This plate closes the tub of a 2 kg tracked robot and carries its boards, clear cover and bumper. Datum: centre line, y rearward, z = 0 on the tub's posts.

- Tub screws, 2.9 mm: (±53.5, −46), (±48.5, 105.5), (−8, −66), (21, −66).
- M3 board columns: (±44.5, −65.5), (±44.5, 63.5).
- M3 cover brackets: (±44, 75), (±44, 88).
- Grommets: 13 mm holes at (0, 80) and (−22, 80); a 21 x 10 mm slot along y at (33, −65).
- A battery pad, 36 x 80 mm, presses from below, centred at (0, −11.5).

In front, M3 screws at x ±26, z 14 pull bumper and cover rearward. The cover's inner face is at y −90.7 at z 1.5 and leans back 3 degrees. A collision can put 140 N on these two screws. Room: x ±70, y −95.5 (the bumper's back) to 120. Ten a year, used indoors.

Nearly everything here is a hole in a flat plate, so I cut it by laser from 1.5 mm 5052 aluminium, which also bends without cracking. The front screws need something upright to pull against. One flange, 70 mm wide and 19.5 mm high, bent from the same sheet, saves a separate bracket.

The 140 N acts about 13.25 mm above the middle of the sheet. That gives 1,855 N mm on a section of 26 mm³, or 71 MPa, well below the alloy's yield of about 190 MPa.

The flange stands square at y −89.75, so the leaning cover meets it near its top edge. Notches with 1 mm radii free the bend from the plate on both sides. Its two holes are 4.2 mm, for clinch nuts, because nobody can hold a loose nut behind the cover. All other screw holes are 3.4 mm. The plate measures 127 x 208 mm, with no hole over the battery pad.

CAD program (CadQuery, mm):

```python
"""Deck."""

import math
import cadquery as cq

LEFT, RIGHT = 1, -1
SIDES = (LEFT, RIGHT)
FRONT_SCREW, REAR_SCREW = (53.5, -46), (48.5, 105.5)  # a driver reaches them past the boards
DECK_SCREWS = [(side * x, y) for x, y in (FRONT_SCREW, REAR_SCREW) for side in SIDES]
SENSOR_POST_Y = -66
SHEET_T, BEND_R = 1.5, 1.5
DECK_X, DECK_FRONT, DECK_REAR, DECK_Z = 63.5, -95, 113, 71.5
DECK_TOP = DECK_Z + SHEET_T
BUMPER_SCREW_X = 26
COVER_SCREW_Z = 85.5
COVER_FRONT = -92
COVER_T = 1.3
COVER_DRAFT = 3
UPSTAND_W, UPSTAND_TOP, RELIEF_W = 70, 91, 2
BRACKET_SCREW_X, BRACKET_SCREW_YS = 44, (75, 88)
CLEAR_M3 = 3.4
CLINCH_HOLE = 4.2
REAR_GROMMETS, NOSE_GROMMET = ((0, 80), (-22, 80)), (33, -65)
LARGE_GROMMET = (10, 13)
GROMMET = (7, 10)
GROMMET_STRAIGHT = 11
POST_X = 44.5
POST_YS = (-65.5, 63.5)
POSTS = [(side * POST_X, y) for side in SIDES for y in POST_YS]
SENSOR_X = 7
SENSOR_HOLES = ((-15, 12), (14, 12))
SENSOR_POSTS = [(SENSOR_X + u, SENSOR_POST_Y) for u, _ in SENSOR_HOLES]


def polar(r, angle, centre=(0, 0)):
    return centre[0] + r * math.cos(math.radians(angle)), centre[1] + r * math.sin(math.radians(angle))


DRAFT = math.tan(math.radians(COVER_DRAFT))
UPSTAND_Y = round(COVER_FRONT + COVER_T + DRAFT * (UPSTAND_TOP - DECK_TOP) + 0.01, 2)
BEND_OUTSIDE = BEND_R + SHEET_T


def bent_leg(plane, height):
    """The section of a flange bent up from a sheet that lies on z = 0; its bend reaches 0, and the sheet lies on the plus side."""
    centre = (BEND_OUTSIDE, BEND_OUTSIDE)
    return (
        plane.moveTo(BEND_OUTSIDE, 0)
        .threePointArc(polar(BEND_OUTSIDE, 225, centre), (0, BEND_OUTSIDE))
        .lineTo(0, height)
        .lineTo(SHEET_T, height)
        .lineTo(SHEET_T, BEND_OUTSIDE)
        .threePointArc(polar(BEND_R, 225, centre), (BEND_OUTSIDE, SHEET_T))
        .close()
    )


def deck_sheet():
    root = UPSTAND_Y + BEND_R + SHEET_T
    bolts = [(side * BRACKET_SCREW_X, y) for side in SIDES for y in BRACKET_SCREW_YS]
    return (
        cq.Workplane("XY")
        .box(2 * DECK_X, DECK_REAR - DECK_FRONT, SHEET_T, centered=(True, True, False))
        .edges("|Z")
        .fillet(2)
        .translate((0, (DECK_FRONT + DECK_REAR) / 2, 0))
        .pushPoints([(0, root - 10)])
        .rect(UPSTAND_W + 2 * RELIEF_W, 20)
        .cutBlind(SHEET_T)
        .pushPoints([(side * (UPSTAND_W + RELIEF_W) / 2, root) for side in SIDES])
        .circle(RELIEF_W / 2)
        .cutBlind(SHEET_T)
        .pushPoints([*DECK_SCREWS, *SENSOR_POSTS, *POSTS, *bolts])
        .circle(CLEAR_M3 / 2)
        .cutBlind(SHEET_T)
        .pushPoints(REAR_GROMMETS)
        .circle(LARGE_GROMMET[1] / 2)
        .cutBlind(SHEET_T)
        .pushPoints([NOSE_GROMMET])
        .slot2D(GROMMET_STRAIGHT + GROMMET[1], GROMMET[1], 90)
        .cutBlind(SHEET_T)
    )


upstand = bent_leg(cq.Workplane("YZ", origin=(0, UPSTAND_Y, 0)), UPSTAND_TOP - DECK_Z).extrude(UPSTAND_W / 2, both=True)
clinch_holes = (
    cq.Workplane("XZ", origin=(0, UPSTAND_Y, COVER_SCREW_Z - DECK_Z))
    .pushPoints([(side * BUMPER_SCREW_X, 0) for side in SIDES])
    .circle(CLINCH_HOLE / 2)
    .extrude(-SHEET_T)
)

result = deck_sheet().union(upstand).cut(clinch_holes)
```
